- Connects the protective earth wire to a transformer's core. The fitter pushes a 6.3 × 0.8 mm receptacle to IEC 61210 on it from above.
- Seat: the core's flat top, made of 0.5 mm steel sheets standing on edge and stacked along y. Their cut edges are bare.
- Datum: the point on that top where the blade's middle plane, y = 0, meets its centreline, x = 0.
- The top ends 8.5 mm away on the −x side and 5 mm away on the −y side. The coil former stands beyond the −y edge, from 8 mm away towards +x.
- The earth wire is up to 2.5 mm²; the path should have no smaller section.
- Joining must not soften the blade.
- 20,000 a year, used in a dry cabinet.

The receptacle fixes the blade: 6.3 × 0.8 mm, 8 mm long, with a 1.7 mm hole for its detent and 0.9 mm chamfers to lead it on. Brass C260 conducts well and is springy when hard. A progressive die blanks and bends it.

The tab is an L. Below the blade it widens to 8 mm, which gives the receptacle a shoulder to stop on, 3.4 mm above the core. The foot runs along y, across the sheets, so its 5.8 mm flat touches about eleven sheet edges. It is silver-brazed there by resistance heating, which keeps the heat in the foot and the blade hard.

The smallest section is beside the hole: (6.3 − 1.7) × 0.8 = 3.7 mm², more than the wire's 2.5 mm². The inside bend radius of 0.8 mm equals the thickness.

CAD program (CadQuery, mm):

```python
"""Earth tab."""

import cadquery as cq

TAB_T, TAB_R, TAB_W, TAB_H = 0.8, 0.8, 8, 11.4
BLADE_W, BLADE_L, BLADE_CHAMFER, BLADE_HOLE, BLADE_HOLE_DOWN = 6.3, 8, 0.9, 1.7, 4
FOOT_L = 7  # length of the foot

# bent strip
tab = (
    cq.Workplane("YZ")
    .polyline([
        (-TAB_T / 2, 0),
        (FOOT_L, 0),
        (FOOT_L, TAB_T),
        (TAB_T / 2, TAB_T),
        (TAB_T / 2, TAB_H),
        (-TAB_T / 2, TAB_H),
    ])
    .close()
    .extrude(TAB_W / 2, both=True)
)
tab = tab.edges("<Y and <Z").fillet(TAB_R + TAB_T)
tab = tab.edges(cq.selectors.NearestToPointSelector((0, TAB_T / 2, TAB_T))).fillet(TAB_R)

# outline seen from the front: wide base, narrower blade with chamfered corners
base = (
    cq.Workplane("XZ")
    .center(0, (TAB_H - BLADE_L) / 2)
    .rect(TAB_W, TAB_H - BLADE_L)
    .extrude(TAB_H, both=True)
)
face = (
    cq.Workplane("XZ")
    .center(0, TAB_H / 2)
    .rect(BLADE_W, TAB_H)
    .extrude(TAB_H, both=True)
    .edges("|Y and >Z")
    .chamfer(BLADE_CHAMFER)
    .union(base)
)
hole = (
    cq.Workplane("XZ")
    .center(0, TAB_H - BLADE_HOLE_DOWN)
    .circle(BLADE_HOLE / 2)
    .extrude(TAB_H, both=True)
)

result = tab.intersect(face).cut(hole)
```
